A fan blows warm air out through an opening in a foam-filled door. The cut foam must be protected from rain and from the air stream. Two identical pieces line the opening, one above the other.

- Datum: the opening's centre on the door's outer face. The hole in the outer skin is 357 mm wide and 340 mm high, with 2.5 mm corner radii. The hole in the foam is 2 mm larger on every side.
- The inner sheet begins 39.3 mm behind the outer face; the lining should reach it.
- A shutter frame 350 mm wide and 330 mm high sits inside the lining and must go in freely.
- Rain driven in by wind should find no joint along the bottom.
- No load but its own weight and handling. -34 to 45 °C outdoors.
- Nothing may stand out past the outer skin, where a hood is fitted.
- 120 pieces a year.

Each piece is a channel: a strip 39.27 mm wide, folded twice, with a 356.5 mm base and legs of 169.75 mm. Two of them make the rectangle, the upper one turned over. A closed frame from one strip would wrap round the brake's tool at the last fold, while a channel comes off freely.

The joints then lie halfway up the sides, with 0.5 mm between the legs' ends, and the bottom is one unbroken sheet. Its two long edges are still joints, though: tacks leave gaps along the outer skin, and the rear edge only butts against the inner sheet. Left open, they would let rain reach the foam. So the rear edges are bedded in a 3 mm bead of silicone as the inner sheet goes on, and what squeezes out inside is wiped off, to leave the shutter its room. After tacking, the front edges and the gaps between the legs are filled with it and wiped flush. It is a neutral-cure silicone, as the acetic kind attacks aluminium.

I use 1.27 mm 5052. It leaves 354 × 337.5 mm inside, so the shutter has about 2 mm on each side and 3.7 mm above and below. It needs no paint in the rain, and can be tacked by TIG to an aluminium skin.

The folds have an inside radius equal to the thickness. Outside that makes 2.5 mm, which matches the corners of the skin's hole. But a folded width varies by some 0.3 mm, and a base as wide as that hole would have no clearance for it. So the base is 356.5 mm outside, 0.5 mm less than the hole; the shutter still has 2 mm on each side. The strip's width just reaches the inner sheet, so it covers the foam's full depth.

The part in build123d (millimetres):

```python
"""Exhaust sleeve. Two of these channels line an opening; their edges are sealed with silicone."""

from math import hypot
from build123d import *

SKIN = 1.27
FOAM = 38
WALL_T = SKIN + FOAM
EXHAUST = dict(w=447, d=188, h=335, foot=100, top=264, at=(376, 827), opening=(357, 340), middle=143, angle=(10, 285))


def outline(points, on=Plane.XY):
    """A sketch through corners (x, y) or (x, y, radius)."""
    if sum(a[0] * b[1] - b[0] * a[1] for a, b in zip(points, points[1:] + points[:1])) < 0:
        points = points[::-1]
    with BuildSketch(on) as sketch:
        Polygon(*[p[:2] for p in points], align=None)
        for x, y, radius in [p for p in points if len(p) == 3 and p[2]]:
            fillet(sketch.vertices().sort_by_distance((x, y))[0], radius)
    return sketch.sketch


def prism(points, z0, z1, on=Plane.XY, mode=Mode.ADD):
    extrude(outline(points, on.offset(z0)), z1 - z0, dir=on.z_dir, mode=mode)


def left_of(a, b):
    run = hypot(b[0] - a[0], b[1] - a[1])
    return (a[1] - b[1]) / run, (b[0] - a[0]) / run


def moved_corner(point, n, by_n, m, by_m):
    """Where two edges meet after each has moved along its normal."""
    turn = n[0] * m[1] - n[1] * m[0]
    return point[0] + (by_n * m[1] - by_m * n[1]) / turn, point[1] + (by_m * n[0] - by_n * m[0]) / turn


def bent(points, t, r=None):
    """The section of a sheet that lies left of the line through points, bent to inside radius r."""
    r, normals = r or t, [left_of(a, b) for a, b in zip(points, points[1:])]
    near, far = [points[0]], [(points[0][0] + t * normals[0][0], points[0][1] + t * normals[0][1])]
    for point, n, m in zip(points[1:], normals, normals[1:]):
        leftward = n[0] * m[1] > n[1] * m[0]
        near.append((*point, r + t * leftward))
        far.append((*moved_corner(point, n, t, m, t), r + t * (not leftward)))
    return near + [points[-1], (points[-1][0] + t * normals[-1][0], points[-1][1] + t * normals[-1][1])] + far[::-1]


hood = EXHAUST

x, y = hood["opening"][0] / 2 - 0.25, hood["opening"][1] / 2  # the base clears the skin's hole, as a folded width varies
with BuildPart() as part:
    prism(bent([(-x, -0.25), (-x, -y), (x, -y), (x, -0.25)], SKIN), -WALL_T, 0)

result = part.part
```
